The arm joins a washer's lift to its washing head. The head must rest freely on the plate, rise with the lift, and come off upwards by hand.

Datum: midway between two M4 threads, 26 mm apart, on the lift's front face; x right as seen from the front, y to the rear, z up.
- The head's side face lies at x -31. Two pins stand out of it towards the lift's centre line at z -9.5: 6.5 mm thick at y -142 and 5 mm at y -70. Their collars leave 4.2 mm for the arm.
- The head may be pushed up 17.4 mm against the arm and must stay hung.
- It must go on one way round only.
- At y -19 the arm passes a wall opening from x -38 to -20, z 12 at most.
- With the lift down, the plate's top is at z -20.
- Load: 45 N up or down at the front pin.
- Buffer, ethanol.
- 1,000 a year.

Slots open at the top let the head float and lift off with no loose parts. The arm is 4 mm stainless sheet, laser-cut and folded once: a short leg lies on the lift and a long one runs beside the head.

The front slot is 6.8 mm wide and locates its pin. The rear one is 5.8 mm and only bears; the thick pin cannot enter it, which fixes the way round. Both reach 20 mm above the pins' axes, enough for the 17.4 mm of float, and flare at the top for hanging the head.

The slots cut deep, so beside the head the arm grows from 21 to 29 mm high. Its lower edge is then at z -18.5, 1.5 mm above the plate at worst. The weakest section is the 6.5 mm left under the rear slot: 45 x 72 / (4 x 6.5² / 6) = 115 MPa, about half the yield.

CAD program (CadQuery, mm):

```python
"""Head arm, in the washer's coordinates: the brief's datum lies at (336, 201, 109.5), and the axes run as in the brief."""

import cadquery as cq

THICK = 3
HEAD_X, HEAD_Y, HEAD_Z = 293, 95, 89
HEAD_W = 24
PIN_Y, PIN_Z, PIN_D, PIN_PLAY = (-36, 36), 11, (6.5, 5), 0.2  # the thick front pin passes only its own slot
SLOT_PLAY = (0.3, 0.8)  # the front slot locates, the rear one only bears
ARM_X, ARM_Z, ARM_H, ARM_T = HEAD_X + (HEAD_W + PIN_PLAY) / 2, 99, 21, 4
BLADE_Z = HEAD_Z + 2  # beside the head the arm is deeper; its slots keep the pins over 19 mm of float
FRAME_Z = 69
LIFT_X = 336
LIFT_Y = 213
LIFT = (-25, 2)
BLOCK = (72, 24, 36)
BLOCK_Z = FRAME_Z + THICK - LIFT[0]
ARM_SCREWS = (-13, 13)
ARM_SCREW_Z = ARM_Z + ARM_H / 2 - BLOCK_Z
CLEAR = {3: 3.4, 4: 4.5}


def bent(t, r, start, corner, end, height):
    """An upright sheet t thick, from start along y to the corner and on along x to end, with inside radius r."""
    (x, y0), (_, y), (x1, _) = start, corner, end
    h = t / 2
    return (
        cq.Workplane("XY")
        .polyline([(x - h, y0), (x + h, y0), (x + h, y - h), (x1, y - h), (x1, y + h), (x - h, y + h)])
        .close()
        .extrude(height)
        .edges("|Z")
        .edges(cq.selectors.NearestToPointSelector((x + h, y - h, height / 2)))
        .fillet(r)
        .edges("|Z and <X and >Y")
        .fillet(r + t)
    )


x, y, front, top = ARM_X + ARM_T / 2, LIFT_Y - BLOCK[1] / 2 - ARM_T / 2, HEAD_Y + PIN_Y[0] - 12, ARM_Z + ARM_H
heel = HEAD_Y + PIN_Y[1] + 16
side = cq.Workplane("YZ", origin=(ARM_X, 0, 0))

blade = (
    side.polyline([(front, BLADE_Z), (heel, BLADE_Z), (heel + 16, ARM_Z), (front, ARM_Z)])
    .close()
    .extrude(ARM_T)
    .edges("|X and <Z and <Y")
    .fillet(3)
)
screws = (
    cq.Workplane("XZ", origin=(0, y, 0))
    .pushPoints([(LIFT_X + u, BLOCK_Z + ARM_SCREW_Z) for u in ARM_SCREWS])
    .circle(CLEAR[4] / 2)
    .extrude(ARM_T, both=True)
)
part = (
    bent(ARM_T, ARM_T, (x, front), (x, y), (LIFT_X + ARM_SCREWS[1] + 8, y), ARM_H)
    .translate((0, 0, ARM_Z))
    .union(blade)
    .cut(screws)
)

for pin, d, play in zip(PIN_Y, PIN_D, SLOT_PLAY):
    y, w, seat = HEAD_Y + pin, (d + play) / 2, HEAD_Z + PIN_Z - d / 2
    slot = (
        side.polyline([
            (y - w, seat), (y + w, seat), (y + w, top - 1.5),
            (y + w + 1.5, top), (y - w - 1.5, top), (y - w, top - 1.5),
        ])
        .close()
        .extrude(ARM_T)
        .edges("|X and <Z")
        .fillet(2)
    )
    part = part.cut(slot)

result = part
```
